- Connects a propeller to a motor shaft on a small quadcopter, and must let the propeller tip off when a blade strikes something.
- Shaft: 3 mm, plain, standing 8 mm above the motor's turning bell.
- Propeller hub: flat underneath, 11 mm across, with a 5 mm reamed bore.
- A stretched rubber ring passes over the hub and pulls it down with 21 N. It needs two opposed hooks, 3 mm across, 4 mm below the hub's seat.
- Up to 12,600 rpm, 0.03 N m and 2.7 N of thrust, which lifts the propeller away from the motor.
- 12,000 a year.

Runout matters at 12,600 rpm, so bore, seat and spigot are all turned about one axis. Aluminium 6061-T6 is light and takes a thread.

The collar is 10 mm across and 8 mm high, the full length of free shaft. One hole drilled right across at mid height is tapped M2 from both sides. It takes two shoulder screws, which grip the shaft with their tips and carry the rubber ring on their plain shoulders. The wall gives each 3.5 mm of thread.

The spigot centres the propeller with 0.05 mm play on a land only 1 mm high. Above that it narrows to 4 mm over 1.5 mm, so a struck hub can tilt and come off without jamming. The collar and the bore have chamfered edges.

The part in build123d (millimetres):

```python
"""Propeller mount. Two screws bear on the shaft and carry the O-ring. The spigot's land centres the propeller; its cone lets the hub tip off in a crash."""

from build123d import *

SHAFT_D = 3
COLLAR_D, COLLAR_H = 10, 8
SPIGOT_PLAY, SPIGOT_LAND, SPIGOT_H, SPIGOT_TIP_D = 0.05, 1, 2.5, 4
MOUNT_CHAMFER = 0.3
PROP_BORE = 5
ON_Z = (Align.CENTER, Align.CENTER, Align.MIN)

with BuildPart() as mount:
    Cylinder(COLLAR_D / 2, COLLAR_H, align=ON_Z)
    chamfer(mount.edges().filter_by(GeomType.CIRCLE), MOUNT_CHAMFER)
    Cylinder((PROP_BORE - SPIGOT_PLAY) / 2, COLLAR_H + SPIGOT_LAND, align=ON_Z)
    with Locations((0, 0, COLLAR_H + SPIGOT_LAND)):
        Cone((PROP_BORE - SPIGOT_PLAY) / 2, SPIGOT_TIP_D / 2, SPIGOT_H - SPIGOT_LAND, align=ON_Z)
    Hole(SHAFT_D / 2)
    chamfer(mount.edges().filter_by(GeomType.CIRCLE).group_by(SortBy.RADIUS)[0], 0.2)
    with Locations(Plane((0, 0, COLLAR_H / 2), z_dir=(0, 1, 0))):
        Hole(1)

result = mount.part
```
